- Job: carry a small humanoid's upper body on its pelvis.
- Datum: centre of the flat seat on the pelvis, z = 0; x left, y back, z up.
- Seat: four M2.5 screws from above at x = ±7, y = -6 and 13.
- Upper body: ends in four tabs that lean outward 23° from vertical. They hold M2.5 nuts at x = ±19.3, z = 13.9, y = -14.5 and 18.5. This part lies on their outer faces, and the screws come from outside.
- The tabs are flat only between y = -21.5 and 25.5. Upright plates stand at y = -23 and 27.
- Headroom: z = 38, but only 21 between x = ±19.
- Load: 10 N, centred about 80 mm up, tilting forward by up to 60°.
- Dry indoor use; the robot falls often.
- Yearly need: 500.

The seat is flat and the tabs above it flare, so the natural shape is a trough: a 30 mm floor with two sides folded up at the tabs' own angle. Two bends in 1.5 mm 5052-H32 sheet make it.

Tilted 60°, the load gives 10 N × 0.08 m × sin 60° = 0.7 N m. The seat screws are 19 mm apart from front to back, so the pair in tension takes 37 N, which is little for M2.5. The folded sides stiffen the floor in that direction.

The trough is 47 mm long. It covers the flat part of the tabs, stops where their bends begin, and keeps 1.5 mm from the upright plates. The sides run 24 mm up the slope, which leaves 9.5 mm above the screws. All eight holes are 2.9 mm, so the upper body can be squared up before the screws are tightened.

The model, in OpenSCAD:

```openscad
// Waist saddle.

$fn = 96;

SHEET = 1.5;
CLEAR = 2.9;
WAIST_SCREWS = [for (x = [-7, 7], y = [-6, 13]) [x, y]];
SADDLE_HALF = 15;
SADDLE_FLARE = 23;
SADDLE_SIDE = 24;
CLIP_SCREW = [10, 14.5];
YOKE_FRONT = -26;
BACK_IN = 28.5;
SADDLE_SCREWS = [
    [YOKE_FRONT + SHEET + CLIP_SCREW[0], CLIP_SCREW[1]],
    [BACK_IN - CLIP_SCREW[0], CLIP_SCREW[1]]
];
eps = 0.01;

rim = [SADDLE_HALF + SADDLE_SIDE * sin(SADDLE_FLARE), SADDLE_SIDE * cos(SADDLE_FLARE)];
rim_in = rim + SHEET * [-cos(SADDLE_FLARE), sin(SADDLE_FLARE)];

// Both faces of a bend turn about one centre.
bend = 90 - SADDLE_FLARE;
bend_x = SADDLE_HALF - 2 * SHEET * tan(bend / 2);
bend_z = 2 * SHEET;

function arc(x, r, from, to, steps = 24) =
    [for (i = [0:steps])
        let (a = from + (to - from) * i / steps)
        [x + r * cos(a), bend_z + r * sin(a)]];

// The section of the bent strip.
module strip() {
    polygon(concat(
        [[-rim[0], rim[1]]],
        arc(-bend_x, 2 * SHEET, 270 - bend, 270),
        arc(bend_x, 2 * SHEET, 270, 270 + bend),
        [rim, rim_in],
        arc(bend_x, SHEET, 270 + bend, 270),
        arc(-bend_x, SHEET, 270, 270 - bend),
        [[-rim_in[0], rim_in[1]]]
    ));
}

// On the outside of the saddle's flared side: -x up its slope, y to the back, z outward.
module saddle_side() {
    translate([SADDLE_HALF, 0, 0])
        rotate([0, 90 + SADDLE_FLARE, 0])
            children();
}

module saddle() {
    start = YOKE_FRONT + 3 * SHEET;
    end = BACK_IN - 2 * SHEET;

    difference() {
        translate([0, end, 0])
            rotate([90, 0, 0])
                linear_extrude(height = end - start)
                    strip();

        for (p = WAIST_SCREWS)
            translate([p[0], p[1], -eps])
                cylinder(d = CLEAR, h = SHEET + 2 * eps);

        for (side = [0, 1])
            mirror([side, 0, 0])
                saddle_side()
                    for (p = SADDLE_SCREWS)
                        translate([-p[1], p[0], -2 * SHEET])
                            cylinder(d = CLEAR, h = 3 * SHEET);
    }
}

saddle();
```
